Each leg of this drone is a telescope: a thinner carbon tube slides out of a thicker one on a plastic guide. Something has to keep the guide in place at the joint, and that is your part. Three legs an aircraft, 36 a year.

Datum: the lower end of the thick tube, on the leg's axis, z down the leg, mm.

The thick tube is 35 outside and comes from above. The guide sits inside it, with a flange 34.8 across and 2 thick lying against the tube's end, from z 0 to 2. It is 100 long with its flange, and has 0.1 of play a side both in the thick tube and round the thin one. The thin tube is 28 outside and slides through by 100; only the guide may touch it.

Friction drags the guide along the leg with up to 150 N, either way. The leg lands in grit, wet grass and stones.

The part is a sleeve that holds on to the thick tube and hooks under the guide's flange, so I turn it from 6061 bar, bored from its upper end.

The upper bore is 35.15 mm, which leaves room for glue, and covers the last 33 mm of the tube. That bond has about 3,600 mm² for 150 N, so it is hardly stressed. It also needs no hole in the carbon. The wall there is 2.4 mm, for knocks from stones.

At z 2 the bore steps in by 1.5 mm. That shoulder traps the flange against the tube's end, so the guide can't travel either way.

Below it the bore narrows to a 29.6 mm mouth, 0.8 mm a side. A mouth of 28.6 mm would keep out more grit, but its 0.3 mm a side is too little to stay clear of the sliding tube. At the mouth, 33 mm below the guide, the tube can lean out by 0.1 + 0.2 × 33 / 100 = 0.17 mm; the guide can sit 0.1 mm off centre and the collar 0.075 mm in its glue. That makes 0.34 mm before the tube bends at all, so it could rub on the metal. With 0.8 mm a side, 0.46 mm is left for bending and for a collar that sits askew in its glue. That lets in grains over 0.3 mm too, but they are too coarse to follow the tube into the guide, whose gap is 0.2 mm at most, and the mouth points down, so they can fall out again. Outside, the collar tapers from 40 mm down to 32 mm at the mouth, so grass slips off; that leaves a wall of 1.2 mm there. It is 68 mm long.

CAD program (build123d, mm):

```python
"""Leg collar. z = 0 is its upper end, 33 mm above the thick tube's lower end; z runs down the leg."""

from build123d import *

UPPER_LEG_D = 35
LOWER_LEG_D = 28
GLUE = 0.15
COLLAR_D = 40
COLLAR_SEAT = 33
COLLAR_L = 68
COLLAR_MOUTH = 29.6  # 0.8 a side: the sliding tube leans and bends, and mustn't touch the metal
GUIDE_FLANGE = 2


def turned(*profile):
    """A solid of revolution about z from (radius, z) corners."""
    with BuildPart() as body:
        with BuildSketch(Plane.XZ):
            Polygon(*profile, align=None)
        revolve(axis=Axis.Z)
    return body.part


def collar_profile():
    r, upper, mouth, seat = COLLAR_D / 2, (UPPER_LEG_D + GLUE) / 2, COLLAR_MOUTH / 2, COLLAR_SEAT + GUIDE_FLANGE
    return [(upper + 0.5, 0), (r - 1, 0), (r, 1), (r, COLLAR_SEAT + 5), (LOWER_LEG_D / 2 + 2, COLLAR_L), (mouth + 0.5, COLLAR_L), (mouth, COLLAR_L - 0.5), (mouth, COLLAR_L - 6),
            (upper - 1.5, seat), (upper, seat), (upper, 0.5)]


result = turned(*collar_profile())
```
